The right arm of a small robot figure is hollow, swings by hand and stays where it is put. It comes in two halves that meet in an upright plane through the shoulder axis; this is the front one.

Distances are outward from the body's mid-plane, and down from the shoulder axis.
- Body: a 7.6 mm bore from 29.3 to 33.4 out, with a groove 9.7 across at 31.3 for an O-ring 7 x 1.5. Inside the body there is room to a radius of 9.1.
- A rib in the body must stop the arm at 90 degrees forward. Its underside lies 3.03 above the axis, and it starts 4.6 ahead.
- Back half: sockets of 1.9 mm, at 43 out and 10 down, and 49.6 out and 36 down.
- Fist: spigot 8 x 11 x 2.4, 51 out, 47.5 down, its middle 0.2 ahead of the joint plane.
- Wrist guard: tab 2.7 x 5, ahead of the joint plane, on the outside, 39.2 down.
- Push at the fist: 5 N.

The halves meet on the shoulder axis, so peg, flange and hollow limb all open toward the joint, and a two-plate mould forms them in ABS. Walls are 2 mm in the forearm, 1.1 where its inner side is sunk, and 1.8 above the elbow.

The peg is 7.3 across. That leaves the O-ring's 1.5 mm cord a gap of 1.2, and the squeeze gives the friction. A flange 10 across behind the bore keeps the arm in.

A tab hangs from the flange to 8 mm below the axis, with its front face 3 mm ahead of the axis. Its corners sweep a radius of 8.5, which clears the body's 9.1. At 90 degrees forward that face lies flat under the rib. The push of 5 N at about 55 mm puts 44 N on a contact of 3.3 x 1.3, or 10 MPa, which ABS bears.

The limb hangs 15 degrees outward to bring the wrist to the fist. Two 1.8 mm pins line up the back half while the cement sets. The notch for the guard's tab opens at the joint face, so it needs no slide.

The part in build123d (millimetres):

```python
"""Right arm front."""

import math
from functools import cache
from build123d import *

WALL = 2
DRAFT = 1
SKIN_DRAFT = 2
FIT = 0.1
SHOULDER_X = 33.4
SHOULDER_IN = 29.3
PEG_D = 7.3
PEG_BORE = 3
PEG_FLANGE_D = 10
PEG_FLANGE_T = 1.7
TAB_W = 6
TAB_L = 8
ARM_TOP, ARM_SPLAY = (39.5, 0, 3), 15  # the limb hangs outward; its rows run down from its top
UPPER_ARM = ((-23.6, -4.6, 4.8, -5.6, 6, 2.2, 2.2), (-22.3, -6.3, 6.4, -7.2, 7.9, 2.2, 2.2), (-16, -7.7, 6.8, -8.2, 9.2, 2.2, 2.2),
             (-9.5, -7.1, 5.7, -7.6, 8.6, 2.2, 2.2), (-4, -4.8, 3.8, -5.6, 6.2, 2.1, 2.1), (-1, -2.8, 1.8, -3.2, 3.4, 2, 2),
             (0, -1.4, 0.4, -1.2, 1.2, 2, 2))
FOREARM = ((-60, -4, 2.5, -5, 5, 2.6, 2.6), (-54, -7.3, 6, -7.8, 8.4, 2.6, 2.6), (-48, -8.6, 8.4, -9.4, 10, 2.7, 2.7),
           (-41, -9, 9.5, -10.5, 11, 2.8, 2.8), (-33, -9.2, 9.8, -10.8, 11.4, 2.8, 2.8), (-28.6, -9.2, 9.2, -10.2, 10.8, 2.7, 2.7),
           (-26, -7.4, 8.3, -8.4, 9.2, 2.5, 2.5), (-25, -4.6, 5.6, -5.2, 5.6, 2.3, 2.3))
ELBOW_D, ELBOW_Z, STUB_D, WRIST_Z = 12.2, -24.3, 10.6, -47.5
CUFF = ((34, -28.6), (49.6, -26.6), (54.6, -49), (34, -49))  # the sunk field on the inner forearm: x, z
CUFF_DEEP, CUFF_RIBS, CUFF_RIB_W = 0.9, ((46.6, -35.6), (47.4, -40.4)), 2.6
ARM_PINS, ARM_PIN_D = ((43, -10), (49.6, -36)), 1.8
FIST_X = 51
FIST_Y = -0.2
SPIGOT_W = 8
SPIGOT_D = 11
GUARD_Y = -1.4
GUARD_Z = -39.2
GUARD_X = 62.2
FRONT, REAR = -1, 1


def tan(degrees):
    return math.tan(math.radians(degrees))


def even(rows, count, curved=True):
    """Rows at even steps, on curves that pass through the given ones and never overshoot them."""
    steps = [math.hypot(b[0] - a[0], max(abs(v - u) for u, v in zip(a[1:5], b[1:5]))) for a, b in zip(rows, rows[1:])]
    rates = [[(v - u) / h for u, v in zip(a, b)] for a, b, h in zip(rows, rows[1:], steps)]
    slopes = [rates[0], *([2 * p * q / (p + q) if p * q > 0 else 0 for p, q in zip(a, b)] for a, b in zip(rates, rates[1:])), rates[-1]]
    out = []
    for i in range(count):
        s, k = i * sum(steps) / (count - 1), 0
        while k < len(steps) - 1 and s > steps[k]:
            s, k = s - steps[k], k + 1
        t, h = s / steps[k], steps[k]
        ways = (slopes[k], slopes[k + 1]) if curved else (rates[k], rates[k])
        out.append([(1 + 2 * t) * (1 - t) ** 2 * a + t * (1 - t) ** 2 * h * p + t * t * (3 - 2 * t) * b + t * t * (t - 1) * h * q for a, b, p, q in zip(rows[k], rows[k + 1], *ways)])
    return out


def inset(rows, wall, curved=True):
    """The rows of the surface that lies one wall further in (further out, if the wall is negative)."""
    fine, out = even(rows, 240, curved), []
    for row in fine:
        if wall > 0 and not fine[0][0] + wall <= row[0] <= fine[-1][0] - wall:
            continue
        near = [(r, math.copysign(math.sqrt(wall**2 - (r[0] - row[0]) ** 2), wall)) for r in fine if abs(r[0] - row[0]) <= abs(wall)]
        least = min if wall > 0 else max
        out.append([row[0], *(way * least(way * r[i] - reach for r, reach in near) for i, way in ((1, -1), (2, 1), (3, -1), (4, 1))), *row[5:]])
    return out


def half_section(row, side):
    z, x0, x1 = row[:3]
    depth, n = (row[3], row[5]) if side == FRONT else (row[4], row[6])
    middle, half, full = (x0 + x1) / 2, (x1 - x0) / 2, (8 * 2 ** (-1 / n) - 4) / 3
    lean = min(tan(SKIN_DRAFT) * abs(depth) * full, half / 4)
    poles = [(half, 0), (half - lean, full * depth), (full * (half - lean), depth)]
    poles += [(-x, y) for x, y in reversed(poles)]
    return Edge.make_bspline([(middle + x, y, z) for x, y in poles], [0, 0, 0, 0, 1, 1, 2, 2, 2, 2], 3)


@cache
def body(rows, side=0, wall=0, ruled=False, count=28):
    """A solid through the rows: whole, or only its FRONT or REAR half; with a wall, the room inside it."""
    if not ruled:
        rows = even(inset(rows, wall) if wall else rows, count, curved=not wall)
    elif wall:
        rows = [(r[0], r[1] + wall, r[2] - wall, r[3] + wall, r[4] - wall, *r[5:]) for r in rows]
    if not side:
        return Solid.make_loft([Wire([half_section(r, FRONT), half_section(r, REAR)]) for r in rows], ruled)
    curves = [half_section(r, side) for r in rows]
    skin = Shell.make_loft([Wire([c]) for c in curves], ruled)
    chords = [Edge.make_line(c @ 0, c @ 1) for c in (curves[0], curves[-1])]
    rims = [e for e in skin.edges() if abs((e @ 0.5).Y) < 1e-4]
    caps = [Face(Wire([curve, chord])) for curve, chord in zip((curves[0], curves[-1]), chords)]
    return Solid(Shell([*skin.faces(), *caps, Face(Wire(rims + chords))])).fix()


X, Y, Z = Vector(1, 0, 0), Vector(0, 1, 0), Vector(0, 0, 1)
ACROSS = Plane.XZ  # sketches in x and z; extrudes toward the front
SIDEWAYS = Plane.YZ  # sketches in y and z; extrudes toward +x


def pin(start, way, d, length, draft=0):
    """A round boss or core pin, d across at its start, widening by the draft."""
    plane = Plane(start, z_dir=way)
    if not draft:
        return Solid.make_cylinder(d / 2, length, plane)
    return Solid.make_cone(d / 2, d / 2 + length * tan(draft), length, plane)


def blade(start, way, across, w, h, length, draft=DRAFT):
    """A rib or window, w along across and h square to it at its start, widening by the draft."""
    plane, grow = Plane(start, x_dir=across, z_dir=way), 2 * length * tan(draft)
    if not draft:
        return Solid.extrude(Face.make_rect(w, h, plane), plane.z_dir * length)
    near, far = Face.make_rect(w, h, plane), Face.make_rect(w + grow, h + grow, plane.offset(length))
    corners = [[f.outer_wire().edges()[k] @ 0 for k in range(4)] for f in (near, far)]
    sides = [Face(Wire.make_polygon([corners[0][k - 1], corners[0][k], corners[1][k], corners[1][k - 1]])) for k in range(4)]
    return Solid(Shell([near, far, *sides])).fix()


def ball(radius):
    """A sphere whose poles lie on the y axis and whose seam runs below it."""
    return Solid.make_sphere(radius, Plane((0, 0, 0), x_dir=(0, 0, -1), z_dir=(0, 1, 0)))


def roof(x, z, slope):
    """All that lies above a slanted line through x, z; it falls away to front and back by the draft."""
    with BuildPart() as above:
        with BuildSketch(SIDEWAYS):
            Polygon((-30, -30 * tan(SKIN_DRAFT)), (0, 0), (30, -30 * tan(SKIN_DRAFT)), (30, 30), (-30, 30), align=None)
        extrude(amount=40, both=True)
    return Location((x, 0, z), (0, -slope, 0)) * above.part


def floor_cut(x, z):
    """All that lies below a level line; it rises to front and back by the draft."""
    return roof(x, -z, 0).mirror(Plane.XY)


LIMB = Location(ARM_TOP, (0, -ARM_SPLAY, 0))


def forearm(side, wall=0):
    return LIMB * body(FOREARM, side, wall, count=18)


def guard_tab(play=0):
    """The guard's tab, which lies in a notch of the arm's front half."""
    return blade((GUARD_X - 1.4, GUARD_Y + play, GUARD_Z), -X, Y, -2 * GUARD_Y - FIT + 4 * play, 5 + 2 * play, 3.4 + 20 * play, 0)


def arm_openings(side):
    wrist = blade((FIST_X, FIST_Y, WRIST_Z - 1), Z, X, SPIGOT_W + FIT, SPIGOT_D + FIT, 4.6, 0)
    return [wrist, pin((SHOULDER_IN - 3, 0, 0), X, PEG_BORE, 12), *([guard_tab(FIT / 2)] if side == FRONT else [])]


def arm_half(side):
    keep = Keep.TOP if side == FRONT else Keep.BOTTOM
    flange = SHOULDER_IN - FIT - PEG_FLANGE_T
    with BuildPart() as joints:  # stub, peg and elbow
        with BuildSketch(Plane.XY):
            start, rim = SHOULDER_X + 0.2, STUB_D / 2
            with BuildLine():
                Polyline((ARM_TOP[0] - 2.6, rim), (start + 0.1, rim), (start, PEG_D / 2), (flange + PEG_FLANGE_T, PEG_D / 2), (flange + PEG_FLANGE_T - 0.1, PEG_FLANGE_D / 2),
                         (flange + 0.5, PEG_FLANGE_D / 2), (flange + 0.12, PEG_FLANGE_D / 2 - 0.4), (flange, PEG_D / 4), (flange, 0), (ARM_TOP[0] - 2.6 + rim, 0))
                RadiusArc((ARM_TOP[0] - 2.6 + rim, 0), (ARM_TOP[0] - 2.6, rim), -rim)
            make_face()
        revolve(axis=Axis.X)
        add(blade((flange + PEG_FLANGE_T / 2, 0, 2.5 - TAB_L), side * Y, X, PEG_FLANGE_T - 0.3, 5, TAB_W / 2, -DRAFT))
        add(LIMB * pin((0.2, 0, ELBOW_Z - 2.4), Z, ELBOW_D, 4.8))
        split(bisect_by=ACROSS, keep=keep)
    with BuildPart() as cuff:
        with BuildSketch(ACROSS) as field:
            Polygon(*CUFF[::-1], align=None)
            fillet(field.vertices().sort_by(Axis.Y)[-1], 4)
            with Locations(*[Location(rib, ARM_SPLAY - 5) * Pos(-8, 0) for rib in CUFF_RIBS]):
                SlotOverall(16, CUFF_RIB_W, mode=Mode.SUBTRACT)
        extrude(amount=14, dir=side * Y, taper=-DRAFT)
        add(forearm(side, CUFF_DEEP), mode=Mode.SUBTRACT)
    with BuildPart() as arm:
        add(forearm(side) - cuff.part - floor_cut(FIST_X, WRIST_Z))
        add(LIMB * body(UPPER_ARM, side, count=16))
        add(joints.solids())
        add([forearm(side, WALL) - floor_cut(FIST_X, WRIST_Z + WALL - 0.4), LIMB * body(UPPER_ARM, side, WALL - 0.2, count=16)], mode=Mode.SUBTRACT)
        add([LIMB * pin((0.2, 0, ELBOW_Z - 4.5), Z, ELBOW_D - 2 * WALL, 9), Pos(ARM_TOP[0] - 2.2, 0, -0.4) * ball(STUB_D / 2 - WALL), *arm_openings(side)], mode=Mode.SUBTRACT)
        for (x, z), skin in zip(ARM_PINS, (LIMB * body(UPPER_ARM, side, 1, count=16), forearm(side, 1.4))):  # pins in front, sockets behind
            add(pin((x, 0, z), side * Y, ARM_PIN_D + (0.5 if side == FRONT else 2), 12, DRAFT) & skin)
            if side == FRONT:
                add(pin((x, -1, z), Y, ARM_PIN_D, 3.6))
            else:
                add(pin((x, 0, z), Y, ARM_PIN_D + 0.14, 12, -DRAFT) & Pos(0, -0.5, 0) * skin, mode=Mode.SUBTRACT)
    return arm.part


shape = arm_half(FRONT)

with BuildPart() as piece:
    add(shape.mirror(Plane.YZ))

result = piece.part
```
